Fitters open this lid to unplug the cables of a motor on a hosed-down production line. It closes the end of the motor's rectangular aluminium cover.

Datum: centre of the cover's end face.

- Cover outline: 57.6 x 56.8 mm, corners rounded 2 mm. The lid shouldn't overhang it.
- Opening: 52 x 51.2 mm, corners cut 8.4 mm, and both ends of each cut rounded 3 mm. Round it runs a rebate 2 mm wide and 2.3 mm deep.
- Gasket: foam, 2 mm thick, stuck on the rebate's floor. It must be squeezed to 1.3 mm, however hard the screws are tightened.
- Screws: M3 threads in the cover's corners, at ±25 and ±24.6 mm, outside the gasket.
- It must seal against dust and water jets, and go back on in place after each opening.
- 3,000 a year.

The squeeze must not depend on the fitter, so metal has to stop the lid. It is cut by laser from 5052 sheet to the cover's outline, then milled round to leave a spigot on its inner face.

The whole lid is 3.04 mm thick: a 2.04 mm flange and a 1 mm spigot. The flange lands on the cover's end face while the spigot stands 1 mm deep in the 2.3 mm rebate. That leaves 1.3 mm for the gasket, a squeeze of 35%.

The spigot follows the rebate with 0.05 mm of play a side, so it also finds the lid's place, and a 0.3 mm chamfer leads it in. Its cut corners keep it clear of the screws.

Four 3.4 mm holes pass the M3 screws. They lie outside the gasket, so water that creeps along a screw doesn't reach the motor.

The model, in OpenSCAD:

```openscad
// End cover.
//
// The origin is the centre of the lid's outer face, and +Z points into the motor's cover.
// The cover's end face, the brief's datum, lies at Z = 2.04.

$fn = 96;

EPS = 0.01;
EDGE = 0.3;
CLEAR_3 = 3.4;
COVER_W = 57.6;
COVER_H = 56.8;
COVER_R = 2;
COVER_SCREW_INSET = 3.8;
END_COVER_T = 3.04;
COVER_WALL = 2.8;
COVER_CORNER = 8.4;
COVER_BLEND = 3;
// the lid's spigot enters the cover's rebate, and presses the gasket on its floor
COVER_LAND = 2;
COVER_SPIGOT = 1;
COVER_FIT = 0.05;
COVER_BOLTS = [for (s = [[1, 1], [-1, 1], [-1, -1], [1, -1]])
    [s[0] * (COVER_W / 2 - COVER_SCREW_INSET), s[1] * (COVER_H / 2 - COVER_SCREW_INSET)]];

module cover_outline() {
    offset(r = COVER_R)
        square([COVER_W - 2 * COVER_R, COVER_H - 2 * COVER_R], center = true);
}

module cover_opening(grow = 0) {
    x = COVER_W / 2 - COVER_WALL;
    y = COVER_H / 2 - COVER_WALL;
    c = COVER_CORNER;
    offset(r = COVER_BLEND + grow)
        offset(delta = -COVER_BLEND)
            polygon([
                [x, y - c], [x - c, y], [c - x, y], [-x, y - c],
                [-x, c - y], [c - x, -y], [x - c, -y], [x, c - y]
            ]);
}

// The lid's spigot, drawn from Z = 0 toward +Z, and set on the flange at Z = 2.04 below.
module cover_spigot() {
    grow = COVER_LAND - COVER_FIT;
    hull() {
        translate([0, 0, -EPS])
            linear_extrude(COVER_SPIGOT - EDGE + EPS)
                cover_opening(grow);
        linear_extrude(COVER_SPIGOT)
            cover_opening(grow - EDGE);
    }
}

difference() {
    union() {
        linear_extrude(END_COVER_T - COVER_SPIGOT)
            cover_outline();
        translate([0, 0, END_COVER_T - COVER_SPIGOT])
            cover_spigot();
    }
    for (p = COVER_BOLTS)
        translate([p[0], p[1], -1])
            cylinder(d = CLEAR_3, h = END_COVER_T + 2);
}
```
